Two flat levers of a hand tool, each 2.66 mm thick, cross face to face and need a pivot. Heights are from the face where they meet.

The lower lever has a 5.5 mm hole, opened to 6.0 mm for the first 1.2 mm below the joint and countersunk at 90° to 7.5 mm on its outer face. The pivot must stay fixed in it. The upper lever has a 6.05 mm hole, with a 6.6 mm seat 0.8 mm deep in its outer face. It turns 35° at every squeeze, hundreds of times a session, greased, and must never be clamped.

Other plates slide past both outer faces with only 0.1 mm to spare. The levers push across the joint with up to 5,200 N in a hard squeeze and half that in normal use. Expect damp. We need 1,200 a year, fitted by hand.

With 0.1 mm outside the levers, both ends must be sunk or flush, so this is a rivet turned from bar. Bright-drawn stainless 304 suits it: the tail can swell from 5.47 to 7.5 mm without splitting, and the proof stress is at least 400 MPa.

The body is 6.02 mm, a 0.02 mm press in the lower seat and 0.03 mm free in the upper lever. It crosses the joint at full size, because a step there would sit at the highest shear. At 5,200 N the shear is 183 MPa. With about 320 MPa of bending, the total is near 450 MPa: past the guaranteed proof stress, so the hard squeeze has to be tested and may leave a slight set.

The shoulder 1.2 mm below the joint sets the depth. That leaves 0.05 mm under the 6.57 mm head, so riveting cannot pinch the upper lever. The head's top is 0.05 mm below the surface, and the tail is dressed flush.

The part in CadQuery (millimetres):

```python
"""Centre rivet. The levers meet on z = 0. With tail_long: the blank, before its tail is riveted and dressed flush."""

import cadquery as cq

SHEET = 2.66  # thickness of each lever, ground to it after hardening
BORE, PLAY = 5.5, 0.03  # the lower lever's ground hole, and the play of the rivet's shank in it and of its head in the upper seat
SHANK = BORE - PLAY
HEAD_SEAT, RIVET_BREAK = 6.6, 0.25
HEAD_SEAT_DEEP, RIVET_SEAT, RIVET_SEAT_DEEP, RIVET_SINK, RIVET_PLAY = 0.8, 6, 1.2, 7.5, 0.05
RIVET_HEAD, JOURNAL = HEAD_SEAT - PLAY, RIVET_SEAT + 0.02
JOURNAL_TOP, RIVET_TOP = SHEET - HEAD_SEAT_DEEP + RIVET_PLAY, SHEET - RIVET_PLAY

tail_long = None

flare, shoulder = (RIVET_SINK - BORE) / 2, -RIVET_SEAT_DEEP
tail = [(0, shoulder - tail_long), (SHANK / 2, shoulder - tail_long), (SHANK / 2, shoulder)] if tail_long else [
    (0, -SHEET), (RIVET_SINK / 2, -SHEET), (BORE / 2, flare - SHEET), (BORE / 2, shoulder)]

rivet = (
    cq.Workplane("XZ")
    .polyline([*tail, (JOURNAL / 2, shoulder), (JOURNAL / 2, JOURNAL_TOP),
               (RIVET_HEAD / 2, JOURNAL_TOP), (RIVET_HEAD / 2, RIVET_TOP), (0, RIVET_TOP)])
    .close()
    .revolve(360, (0, 0, 0), (0, 1, 0))
    .faces(">Z").edges("%CIRCLE").chamfer(RIVET_BREAK)
)

result = rivet
```
